Between a closing cam and a breaker's main shaft sits a rocker made of two plates. It needs a shaft that carries it, and that shows the breaker's position at the front.

Distances are from the middle between the plates; forward is positive.

- Two plates, each 4.76 mm thick with a 20 mm bore, fixed 13.5 mm apart.
- The cam, 12.7 mm thick, turns between the plates, and its crest passes 11.96 mm from the shaft's axis.
- Bronze bushes of 18 mm bore, from 26 to 38 mm on both sides.
- A spacer tube of 20 mm bore between each plate and its bush.
- An interlock lever, 4.76 mm thick with a 14 mm bore, swings freely between 56.5 and 61.3 mm.
- An indicator flag, 2.28 mm thick, has its rear face at 61.5 mm. It must turn with the shaft and come off with one M4 screw.
- The cam presses on the rocker with up to 7 kN, an estimate.
- 42° of swing, 10,000 times each way; greased.
- 500 a year.

Every seat but the flag's is round, and all lie in line, so the shaft is turned from 42CrMo4 and blackened.

A collar in the middle, 22 mm in diameter and 13.5 mm long, sets the plates apart. Their seats beside it are 20.03 mm, a press fit. Beyond the seats the shaft drops to 19.9 mm, so that a plate slides on freely and is pressed only over its last 4.8 mm.

The cam limits the collar's thickness: at 24 mm in diameter, its radius of 12 mm would reach 0.04 mm into the path of the cam's crest, which would rub on it at every turn. At 22 mm the cam clears it by 0.96 mm, and each plate still has a shoulder 1 mm high.

The plate seat bends most where it meets the collar. Even if the shaft took the cam's whole 7 kN, each bush would carry 3.5 kN, 22.9 mm from the plate's middle: 3,500 x 22.9 / 789 = 102 N/mm².

Journals of 17.95 mm run in the bushes. In front, a step of 13.95 mm carries the interlock lever between a shoulder and the flag, with 0.2 mm of play on each side. The tip has two flats, 8 mm apart, which turn the flag, and an M4 thread for its screw.

The part in build123d (millimetres):

```python
"""Rocker shaft. z = 0 is the middle between the plates, and z points forward."""

from build123d import *

ZERO = Vector(0, 0)
T2 = 2.28
T5 = 4.76
THREAD_PITCH = {3: 0.5, 4: 0.7, 5: 0.8, 6: 1, 8: 1.25, 10: 1.5, 12: 1.75, 16: 2}
RUN = 0.05
TIGHT = 0.03
FLOAT = 0.2
FRAME_FRONT = -245
END_FACE = FRAME_FRONT - T5
FORK_GAP = 13.5
PILLAR_LONG = 60
BACK_Y = END_FACE - PILLAR_LONG
BAY_BACK = BACK_Y - T5
BAY_FRONT = BAY_BACK - PILLAR_LONG
BAY_MID = (BAY_BACK + BAY_FRONT) / 2
FLAG_Y = -406
JOURNAL_D = 18
BUSH_FLANGE = 4
ROCKER_SEAT = 20
HOOK_Y = FLAG_Y + FLOAT + T5
HOOK_SEAT = 14


def outline(corners, datum=ZERO):
    """A polygon through (u, v) or (u, v, corner radius), measured from the datum."""
    points = [Vector(c[0], c[1]) - datum for c in corners]
    with BuildSketch() as sketch:
        Polygon(*points, align=None)
        for radius in {c[2] for c in corners if len(c) > 2}:
            rounded = [p for p, c in zip(points, corners) if c[2:] == (radius,)]
            fillet([v for v in sketch.vertices() if any((Vector(v) - p).length < 1e-4 for p in rounded)], radius)
    return sketch.sketch


def half_section(corners, datum=0):
    """The outline (r, z) of a round piece, ready to revolve about z."""
    return Plane.XZ * outline(corners, Vector(0, datum))


def stepped(steps, bore=0, start=0, edge=0.5, mouth=0):
    """Half section of a turned piece from (diameter, length) steps, with chamfers on both ends and both mouths of its bore."""
    corners, z = [], start
    for diameter, length in steps:
        corners += [(diameter / 2, z), (diameter / 2, z + length)]
        z += length
    if edge:
        first, last = corners[0][0], corners[-1][0]
        corners = [(first - edge, start), (first, start + edge), *corners[1:-1], (last, z - edge), (last - edge, z)]
    inside = [(bore / 2, z - mouth), (bore / 2, start + mouth)] if mouth else []
    return half_section([(bore / 2 + mouth, start), *corners, (bore / 2 + mouth, z), *inside])


def flatted(diameter, flats):
    with BuildSketch() as sketch:
        Circle(diameter / 2)
        Rectangle(flats, 2 * diameter, mode=Mode.INTERSECT)
    return sketch.sketch


def blind(diameter, depth, places):
    """Holes from each place down its own z axis."""
    with Locations(*places):
        Cylinder(diameter / 2, depth, align=HANGING, mode=Mode.SUBTRACT)


def tapped(size, depth, places):
    blind(size, depth, places)
    blind(round(size - THREAD_PITCH[size], 1), depth + 3 * THREAD_PITCH[size], places)


def mill_to(section, start, length):
    """Takes a shaft down to the given section, from start along z."""
    with BuildSketch(Plane.XY.offset(start)) as scrap:
        Circle(30)
        add(section, mode=Mode.SUBTRACT)
    extrude(scrap.sketch, length, mode=Mode.SUBTRACT)


HANGING = (Align.CENTER, Align.CENTER, Align.MAX)
BETWEEN_BUSHES = PILLAR_LONG - 2 * (BUSH_FLANGE + FLOAT)
FLAG_SEAT = (10, 8)  # diameter and flats


def flag_seat(at):
    mill_to(flatted(*FLAG_SEAT), at, T2)
    tapped(4, 8, [(0, 0, at + T2 - FLOAT)])


ROCKER_SPACER = (BETWEEN_BUSHES - FORK_GAP) / 2 - T5

flag, hook = BAY_MID - FLAG_Y, BAY_MID - HOOK_Y - FLOAT
side = [(ROCKER_SEAT - 0.1, ROCKER_SPACER), (ROCKER_SEAT + TIGHT, T5)]
with BuildPart() as shaft:
    revolve(stepped([(JOURNAL_D - RUN, 12), *side, (22, FORK_GAP), *side[::-1], (JOURNAL_D - RUN, hook - BETWEEN_BUSHES / 2),  # the cam's crest clears the collar by 0.96
                     (HOOK_SEAT - RUN, flag + T2 - FLOAT - hook)], start=-BETWEEN_BUSHES / 2 - 12), Axis.Z)
    flag_seat(flag)

result = shaft.part
```
